A flat side bar on an underwater vehicle has to be tied to the nose of a thruster that points at it at 30°, and this is the link between them, 400 a year, bare to salt water and knocks. On the bar's inner face, with the first of two M3 screws as datum and the second 7.5 mm further along, the thruster's stud has its shoulder centred 6.1 mm along and 12.0 mm off the face; from there a journal, 5.9 mm across and 5 mm long, runs towards the bar and back towards the first screw. The bar is 3 mm thick, its place varies by a few tenths of a millimetre, and the link may have to carry the vehicle's weight, 114 N, when it lies on its side.

The link must join two directions 30° apart and forgive small errors. I mill a five-sided block from 6061, 13 mm high, with one face flat on the bar and another square to the journal. It is the same above and below its middle, so one part turned over serves either hand.

The journal enters a 6.1 mm hole, 5.3 mm deep, and the block stands 0.3 mm off the stud's shoulder. That slack lets it slide and turn until it lies flat on the bar. Then two M3 screws, from above and below through one cross hole 2.7 mm behind the face, pinch the journal and fix it.

Two blind M3 threads, 3.8 mm deep, take the bar's screws; an M3 x 6 through 3 mm of bar uses 3 mm of them. They stop short of the journal's hole. With 114 N on the journal the mean shear is 114 / 27 = 4 MPa, so size follows from the screws and not from the load.

The model, in FreeCAD:

```python
"""Brace clamp. The bar's inner face is y = -163.5, with the first screw at x = 59 and the second at x = 66.5; z = 0 is the middle of the block's height."""

import math
import FreeCAD as App
import Part
from FreeCAD import Vector

TOE = 30  # the level thrusters' angle to the long axis
OUTLET_X, OUTLET_Y = 182, 84  # their outlets, from their middle
PITCH = {2: 0.4, 2.5: 0.45, 3: 0.5, 4: 0.7, 5: 0.8, 6: 1, 8: 1.25}
POD_END = -128
NOSE_L = 7
JOURNAL_D = 6
JOURNAL_L = 5
BRACE_Y = 163.5
CLAMP_SCREW_X, CLAMP_H, CLAMP_X, PINCH_Z = (59, 66.5), 13, (53, 71), -138


def sin(angle):
    return math.sin(math.radians(angle))


def cos(angle):
    return math.cos(math.radians(angle))


def tan(angle):
    return math.tan(math.radians(angle))


def drill_depth(d, depth, pitch=None):
    """How deep the tap drill's full diameter goes under a thread."""
    return depth + 1.6 * (pitch or PITCH[d])


def tapped_hole(d, depth, start, direction, pitch=None):
    """A blind thread from start along direction, over its tap drill's hole."""
    core, floor = (d - (pitch or PITCH[d])) / 2, drill_depth(d, depth, pitch)
    thread = Part.makeCylinder(d / 2, depth, start, direction)
    drill = Part.makeCylinder(core, floor - depth, start + direction * depth, direction)
    tip = Part.makeCone(core, 0, core * tan(20), start + direction * floor, direction)
    return thread.multiFuse([drill, tip])


def drilled_hole(d, depth, start, direction, point=140):
    hole = Part.makeCylinder(d / 2, depth, start, direction)
    tip = Part.makeCone(d / 2, 0, d / 2 / tan(point / 2), start + direction * depth, direction)
    return hole.fuse(tip)


OUTLET = Vector(OUTLET_X, -OUTLET_Y, 0)
CLAMP_AXIS = Vector(cos(TOE), sin(TOE), 0)  # towards the outlet
ACROSS = Vector(sin(TOE), -cos(TOE), 0)
CLAMP_SEAT = OUTLET + CLAMP_AXIS * (POD_END - NOSE_L - 0.3)
PINCH = OUTLET + CLAMP_AXIS * PINCH_Z


def on_face(x, under=0):
    return CLAMP_SEAT + ACROSS * x - CLAMP_AXIS * under


points = [
    Vector(CLAMP_X[0], -BRACE_Y, 0),
    Vector(CLAMP_X[1], -BRACE_Y, 0),
    on_face(11),
    on_face(-6),
    on_face(-6, 8.5),
]
profile = Part.Face(Part.makePolygon(points + points[:1]))
profile.translate(Vector(0, 0, -CLAMP_H / 2))
clamp = profile.extrude(Vector(0, 0, CLAMP_H))

# upright edges at the two rounded corners
for corner, radius in ((on_face(-6), 1), (on_face(-6, 8.5), 2)):
    edges = [e for e in clamp.Edges if (e.CenterOfMass - corner).Length < 0.001]
    clamp = clamp.makeFillet(radius, edges)

clamp = clamp.cut(drilled_hole(JOURNAL_D + 0.1, JOURNAL_L + 0.3, CLAMP_SEAT, CLAMP_AXIS * -1, 118))
for x in CLAMP_SCREW_X:
    clamp = clamp.cut(tapped_hole(3, 3.8, Vector(x, -BRACE_Y, 0), Vector(0, 1, 0)))
clamp = clamp.cut(Part.makeCylinder(1.5, CLAMP_H + 2, PINCH - Vector(0, 0, CLAMP_H / 2 + 1)))

result = clamp
Part.show(result)
```
